The 5-litre spray tank of a drone is moulded in polyethylene with a 2.5 mm wall, and has a 66 mm hole where it is filled. Add the neck. It must become one with the tank, without screws or a seal that could leak pesticide. The cap is 88 mm across with an M72 x 3 internal thread; when closed, its skirt reaches 14.3 mm below the sealing face. It seals with a flat rubber ring, 58 mm inside and 72.6 mm outside. A strainer basket hangs in the neck by a rim 65 mm across and 1 mm thick; below the rim the basket is 58 mm wide. The rim must not disturb the seal. The user fills and closes it by hand, with gloves, several times an hour. One per tank, 200 a year.

Welding gives a joint without a seal, and it needs the same plastic on both sides, so the neck is polyethylene too. Being round, it can be spin-welded. For 200 a year I turn it from thick tube instead of paying for a mould.

A 65.6 mm spigot centres it in the hole, and a flange 78 mm across and 3 mm thick gives the weld its area. A 66 mm spigot would have no play in the 66 mm hole, and could bind and melt there before the flange rubs on the tank. At 65.6 mm it has 0.2 mm all round for the spinning and still centres the neck. The neck stands 27 mm high, which leaves nearly 10 mm free between flange and closed cap.

The bore is 61 mm, so the basket has 1.5 mm of room all round. At the top a recess 65.4 mm across and 1 mm deep takes the strainer's rim flush, and the rubber ring lies flat over both. The M72 x 3 thread covers only the upper part, where the cap reaches. Below it the neck is relieved to 67.5 mm, which gives the threading tool its run-out and still leaves a 3.2 mm wall. A 2 mm chamfer at the top helps the cap to start.

CAD program (CadQuery, mm):

```python
"""Filler neck."""

import cadquery as cq

TANK_WALL = 2.5
FILLER_HOLE_D = 66
FILLER_SPIGOT_D = FILLER_HOLE_D - 0.4  # play for the spin weld
FILLER_FLANGE_D = 78
FILLER_THREAD = 72
FILLER_BORE = 61
FILLER_H = 27
STRAINER_D = 65
FILLER_THREAD_FROM, FILLER_RELIEF_D = FILLER_H - 13, 67.5
FILLER_OUT = [(FILLER_THREAD / 2 - 2, FILLER_H), (FILLER_THREAD / 2, FILLER_H - 2), (FILLER_THREAD / 2, 3), (FILLER_FLANGE_D / 2, 3)]
FILLER_SPIGOT = [(FILLER_SPIGOT_D / 2 - 0.5, -TANK_WALL), (FILLER_SPIGOT_D / 2, -TANK_WALL + 0.5), (FILLER_SPIGOT_D / 2, 0), (FILLER_FLANGE_D / 2, 0)]
FILLER_IN = [(STRAINER_D / 2 + 0.2, FILLER_H), (STRAINER_D / 2 + 0.2, FILLER_H - 1), (FILLER_BORE / 2, FILLER_H - 1), (FILLER_BORE / 2, -TANK_WALL)]


def half_section(points):
    """The half section of a round piece, from (radius, place) points."""
    return cq.Workplane("XZ").polyline(points).close()


neck = half_section([*FILLER_OUT, *FILLER_SPIGOT[::-1], *FILLER_IN[::-1]]).revolve(360, (0, 0, 0), (0, 1, 0))

# the thread's relief
relief = (
    cq.Workplane("XY")
    .workplane(offset=FILLER_OUT[-1][1])
    .circle(FILLER_FLANGE_D)
    .circle(FILLER_RELIEF_D / 2)
    .extrude(FILLER_THREAD_FROM - FILLER_OUT[-1][1])
)

result = neck.cut(relief)
```
